An ordinary lit rocker switch sits in the lid of an IP54 control box and needs protection from splashes and oil mist. The operator must still work it with a gloved finger and see its red lamp.

Datum: centre of the switch on the lid's outer face, x along the rocker's pivot. The switch's body, 21.7 x 18.9 mm (x by y), passes through a 22 x 19.4 mm opening. Its rim is 24 x 21 mm and 2 mm thick, and its snaps hold the rim's underside 0.75 mm above the lid. The rocker tilts 10° each way; its raised end stands 5.8 mm above the lid, 7.3 mm from centre, and needs about 3 N.

Stay within 50 x 40 mm, clear of a label and the lid's screws. The room is at 0 to 40 °C. We build 3,000 boxes a year, with one switch each.

Clear silicone lets the lamp show and springs back after each press. Compression moulding suits it, since the soft lip can be stripped off the core although it reaches inward by up to 1.85 mm.

The lip is 1 mm thick and hugs the switch's body. The rim presses it to 0.75 mm, a 25% squeeze, so the switch itself holds and seals the cover. Only 0.8 to 1.0 mm of its width is pinched between rim and lid, which makes the splash test important.

A foot of 31 x 26 mm, 3 mm high, surrounds the rim. Above it the dome is 0.8 mm thick, with sides leaning 12°, and thins to 0.6 mm over the 20 x 15 mm panel that the finger presses. Its inside is 7.5 mm above the lid, 1.7 mm over the raised end of the rocker, so the cover doesn't push the switch at rest.

The model, in CadQuery:

```python
"""Splash cover."""

import cadquery as cq

BOSS_DRAFT = 3
CUT_OUT_R = 0.4
SWITCH_BODY = (21.7, 18.9)
FRAME, FRAME_H, FRAME_R = (31, 26), 3, 3.5
DOME, DOME_H, DOME_R, DOME_LEAN, PANEL = (27, 23), 8.3, 2.5, 12, (20, 15)
COVER_WALL = 0.8
COVER_LIP = 1


def rounded_rect(width, height, radius):
    return cq.Sketch().rect(width, height).vertices().fillet(radius)


def cover_outside():
    body = (
        cq.Workplane("XY")
        .placeSketch(rounded_rect(*FRAME, FRAME_R))
        .extrude(FRAME_H, taper=BOSS_DRAFT)
        .faces(">Z")
        .edges()
        .fillet(1)
    )
    dome = (
        cq.Workplane("XY", origin=(0, 0, FRAME_H))
        .placeSketch(rounded_rect(*DOME, FRAME_R))
        .extrude(DOME_H - FRAME_H, taper=DOME_LEAN)
        .faces(">Z")
        .edges()
        .fillet(DOME_R - 1)
    )
    # the thin panel that the finger presses
    panel = (
        cq.Workplane("XY", origin=(0, 0, DOME_H))
        .placeSketch(rounded_rect(*PANEL, 0.5))
        .extrude(-0.2)
    )
    return body.union(dome).cut(panel)


room_outline = rounded_rect(
    DOME[0] - 2 * COVER_WALL, DOME[1] - 2 * COVER_WALL, FRAME_R - COVER_WALL
)
room = (
    cq.Workplane("XY", origin=(0, 0, FRAME_H))
    .placeSketch(room_outline)
    .extrude(DOME_H - FRAME_H - COVER_WALL, taper=DOME_LEAN)
    .faces(">Z")
    .edges()
    .fillet(DOME_R - 1 - COVER_WALL)
)
room = room.union(
    cq.Workplane("XY", origin=(0, 0, COVER_LIP))
    .placeSketch(room_outline)
    .extrude(FRAME_H - COVER_LIP)
)
room = room.union(
    cq.Workplane("XY")
    .placeSketch(rounded_rect(*SWITCH_BODY, CUT_OUT_R))
    .extrude(COVER_LIP)
)

cover = cover_outside().cut(room)

result = cover
```
